Keep spray out under the rear part of a drone's canopy. The canopy's lower edge is a 2.5 mm wall, level at z 500; below it lies a flat aluminium shelf with its top at z 496. The job is to close that 4 mm.

From the aircraft's centre line, with y rearward, the wall crosses the aircraft at y −171, then runs forward on each side from x ±91 there to about ±124 at y −275. Side rails stand at x ±122. On the shelf, button screw heads 7.6 mm across sit at x ±111, y −205 and −185. Electronics cases fill x ±86 from y −252 to −188.

The canopy is light plastic held by four screws, so it can't press hard. It comes off for service and must seal again. Rain, sun, rinsing water. 2,000 a year.

A thin plastic canopy can't squeeze solid rubber, so the seal is closed-cell EPDM foam. It is 6 mm thick and pressed to 4 mm, a third, which takes up uneven edges at low force. It is die-cut in one piece, so there are no joints at the corners, and bonded to the shelf so that it stays when the canopy lifts.

The shape is a U. The rear strip runs from y −178 to −167, with the wall near its middle. The two side arms reach forward to y −275 and out to the rails, to cover the 0.5 mm gap between the shelf and each rail. Arms cut to x ±122 only touch the rails: foam this wide can come off the die a millimetre narrow, and then water runs down through the slit. So each outer edge lies 1 mm further out, at x ±123, and the foam is squeezed against the rail. Their inner edges slant with the wall, from x ±87 to ±114, and stay clear of the cases.

Four 9 mm holes let the foam lie flat round the screw heads.

The part in CadQuery (millimetres):

```python
"""Shelf gasket. Under the canopy's level rim, from rail to rail."""

import cadquery as cq

RAIL_IN = 122
RAIL_FRONT = -275
BEAM_H = 42
FRONT, REAR = -1, 1
ARM_Z = {FRONT: 472, REAR: 418}
BEAM_Y = {FRONT: -195, REAR: 342}
SHELF_FOAM = 6
DECK_T = 3
SHELF_Z = ARM_Z[FRONT] + BEAM_H / 2
SHELF_SCREWS = [(x, y) for x in (-111, 111) for y in (-10, 10)]


def both_sides(half):
    """A whole outline from its right half."""
    return half + [(-p[0], *p[1:]) for p in reversed(half)]


SHELF_REAR = -167
RAIL_SQUEEZE = 1  # on each side, so that foam cut a little narrow still meets the rails

corners = both_sides([(87, -178), (114, RAIL_FRONT), (RAIL_IN + RAIL_SQUEEZE, RAIL_FRONT), (RAIL_IN + RAIL_SQUEEZE, SHELF_REAR)])

result = (
    cq.Workplane("XY", origin=(0, 0, SHELF_Z + DECK_T))
    .polyline(corners)
    .close()
    .extrude(SHELF_FOAM)
    .edges("|Z")
    .fillet(1)
    .faces(">Z")
    .workplane(origin=(0, 0, 0))
    .pushPoints([(x, BEAM_Y[FRONT] + y) for x, y in SHELF_SCREWS])
    .hole(9)
)
```
